- This wheel takes the drive in the third of a servo's four reduction stages and passes it to the pinion that carries it.
- Datum: the wheel's axis; z 0 is 0.3 above the top of the output gear's teeth, which turn below.
- Driving pinion: 9 teeth, module 0.4, shifted +0.55, tip 4.76 mm, on a parallel axis 8.7 mm away, teeth from z -0.3 to 2.2 mm.
- Carrying pinion: on the wheel's own axis; its end, where its 11 teeth are ground down to stubs, is 5.94 mm across, from z 0 to 2.25 mm, above a shoulder.
- Output shaft: 7 mm across, 11 mm away.
- Cover: a round room of 14.7 mm, roof at z 2.7 mm.
- Load: 1.65 N m at stall, 300 rpm at full speed, in grease.
- Quantity: 3,000 a year.

Centres of 8.7 mm at module 0.4 leave room for 43 teeth in all, so this wheel has 34. With the pinion's +0.55, a shift of -0.29 makes up the last 0.1 mm of centre distance. The tip comes to 14.17 mm, which clears the cover by 0.27 mm and the output shaft by 0.4 mm.

At stall the teeth carry 1.65 N m / 6.8 mm = 243 N. I use the full 2.2 mm of face that the pinion offers above the shoulder and case-harden 16MnCr5 for hard flanks on a tough core.

The blank is a plain disc, turned and hobbed, then ground on its faces and bore. The bore is 5.9 mm, 0.04 mm smaller than the pinion's end, so a press fit carries the torque without a key. A 0.15 mm chamfer on one side leads the pinion in.

The part in CadQuery (millimetres):

```python
"""Third wheel, drawn upside down: z 0 here is its upper face in the servo, and the chamfered side goes down, to the pinion's shoulder."""

import math
import cadquery as cq

SMALL_LEAD_IN = 0.15


class Gear:
    def __init__(self, module, teeth, shift, addendum=1):
        self.module = module
        self.teeth = teeth
        self.shift = shift
        self.addendum = addendum


PRESSURE_ANGLE, BACKLASH = 20, 0.015  # thinned on each gear
THIRD_WHEEL = Gear(0.4, 34, -0.29)
THIRD_WHEEL_T = 2.2
THIRD_BORE = 5.9


def tip_d(gear):
    return gear.module * (gear.teeth + 2 * (gear.addendum + gear.shift))


def polar(r, angle):
    return r * math.cos(angle), r * math.sin(angle)


def gear_outline(gear):
    """Involute teeth, one of them centred on +X."""
    alpha = math.radians(PRESSURE_ANGLE)
    base = gear.module * gear.teeth / 2 * math.cos(alpha)
    tip = tip_d(gear) / 2
    root = tip - (1.25 + gear.addendum) * gear.module
    start = max(base, root)
    thickness = math.pi / 2 + 2 * gear.shift * math.tan(alpha) - BACKLASH / gear.module

    def half_angle(r):
        pressure = math.acos(min(base / r, 1))
        return thickness / gear.teeth + math.tan(alpha) - alpha - math.tan(pressure) + pressure

    radii = [start + (tip - start) * f for f in (0, 0.15, 0.4, 0.7, 1)]
    foot, pitch = half_angle(start), 2 * math.pi / gear.teeth
    outline = cq.Workplane("XY").moveTo(*polar(root, -foot))
    for a in (k * pitch for k in range(gear.teeth)):
        rising = [polar(r, a - half_angle(r)) for r in radii]
        falling = [polar(r, a + half_angle(r)) for r in reversed(radii)]
        if root < start:
            outline = outline.lineTo(*rising[0])
        outline = (
            outline.spline(rising[1:], includeCurrent=True)
            .threePointArc(polar(tip, a), falling[0])
            .spline(falling[1:], includeCurrent=True)
        )
        if root < start:
            outline = outline.lineTo(*polar(root, a + foot))
        outline = outline.threePointArc(polar(root, a + pitch / 2), polar(root, a + pitch - foot))
    return outline.close()


gear = THIRD_WHEEL
thickness = THIRD_WHEEL_T
bore = THIRD_BORE

result = (
    gear_outline(gear)
    .extrude(thickness)
    .faces(">Z")
    .workplane(origin=(0, 0, thickness))
    .hole(bore)
    .faces(">Z")
    .edges(cq.selectors.RadiusNthSelector(0))
    .chamfer(SMALL_LEAD_IN)
)
```
